This toothed bar lets a welding carriage pull itself along its rail, also straight up. It lies in a groove 10.2 mm wide and 2 mm deep in the top of an aluminium rail 1,847.3 mm long. Two of them fill the rail end to end, and the pinion must run across the joint without a jolt.

The pinion has 17 teeth, module 1.75, 20 degrees, and is 10 mm wide. Its axis is 23.1 mm above the groove's floor. It pulls with 350 N, and 550 N at peak.

Measured from the bar's end, the groove has seven M3 threads, the first at 19.2 mm and then every 142.9 mm. Nothing may stand up into the pinion's path. Spatter and damp are normal. We need 600 a year.

Half the rail is 923.6 mm, exactly 168 pitches of 5.498 mm. Each bar starts and ends in the middle of a tooth, so two butted ends make one whole tooth and the pitch runs on.

It is sawn from 10 mm square C45, milled, and zinc-plated against damp. With the bar 10 mm high, the pitch line lies 8.25 mm above the groove's floor, where the pinion needs it.

The screw holes fall in the middle of tooth gaps. Their 6 mm counterbores leave 2.8 mm under the heads. A 3 mm high head then ends at 5.8 mm, below the gap's floor at 6.06 mm, and the pinion passes over it.

The counterbores cut into the neighbouring teeth. Even if only two 2 mm strips of such a tooth carried the peak load at the tip, the root would see 550 × 3.94 / (4 × 4.24² / 6) = 181 MPa, which C45 takes.

The model, in build123d:

```python
"""Rack."""

import math
from build123d import *

CLEAR = {3: 3.4, 4: 4.5, 5: 5.5, 6: 6.6, 8: 9, 10: 11}
COUNTERBORE = {3: 6, 4: 8, 5: 9.5, 6: 11}
RACK_MODULE = 1.75
RACK_TEETH = 168
RACK_SIDE = 10
RACK_PITCH = math.pi * RACK_MODULE
RACK_SEAT = 2.8  # under the screws' heads
RACK_HOLES = [(gap + 0.5) * RACK_PITCH for gap in range(3, RACK_TEETH, 26)]
UP = (0, 0, 1)
ADD = Mode.ADD
CUT = Mode.SUBTRACT


def tan(degrees):
    return math.tan(math.radians(degrees))


def both(width):
    return -width / 2, width / 2


def spots(way, points):
    """Places at the points, with z along way."""
    return [Plane(point, z_dir=way).location for point in points]


def facing(way, *points):
    return Locations(*spots(way, points))


def turned(*profile, mode=ADD):
    """A body of revolution about z through (diameter, z) corners."""
    section = Face(Wire.make_polygon([(d / 2, 0, z) for d, z in profile]))
    add(Solid.revolve(section, 360, Axis.Z), mode=mode)


def hole(*profile):
    turned((0, profile[0][1]), *profile, (0, profile[-1][1]), mode=CUT)


def counterbored(m, depth, sunk):
    hole((COUNTERBORE[m], 0), (COUNTERBORE[m], -sunk), (CLEAR[m], -sunk), (CLEAR[m], -depth))


def outline(*points):
    """A face through (x, y) corners; a third number rounds that corner."""
    face = Face(Wire.make_polygon([p[:2] for p in points]))
    for x, y, r in (p for p in points if len(p) == 3):
        face = face.fillet_2d(r, [face.vertices().sort_by_distance((x, y, 0))[0]])
    return face if face.normal_at().Z > 0 else -face


def prism(face, axis, start, end, mode=ADD):
    """Extrudes a face drawn in (y, z), (x, z) or (x, y) along "x", "y" or "z"."""
    plane = {"x": Plane.YZ.offset(start), "y": Plane.XZ.offset(-end), "z": Plane.XY.offset(start)}[axis]
    add(Solid.extrude(plane * face, plane.z_dir * (end - start)), mode=mode)


def rack_outline(module, teeth, height, backlash):
    """A rack from the middle of one tooth to the middle of another, standing on its back."""
    pitch = math.pi * module
    mouth, floor = (pitch / 4 + backlash / 2 + rise * module * tan(20) for rise in (1, -1.25))
    gaps = [((k + 0.5) * pitch + x, y) for k in range(teeth)
            for x, y in ((-mouth, height), (-floor, height - 2.25 * module), (floor, height - 2.25 * module), (mouth, height))]
    return outline((0, 0), (0, height), *gaps, (teeth * pitch, height), (teeth * pitch, 0))


with BuildPart() as rack:
    prism(rack_outline(RACK_MODULE, RACK_TEETH, RACK_SIDE, 0.1), "x", *both(RACK_SIDE))
    with facing(UP, *[(0, y, RACK_SIDE) for y in RACK_HOLES]):
        counterbored(3, RACK_SIDE, RACK_SIDE - RACK_SEAT)

result = rack.part
```
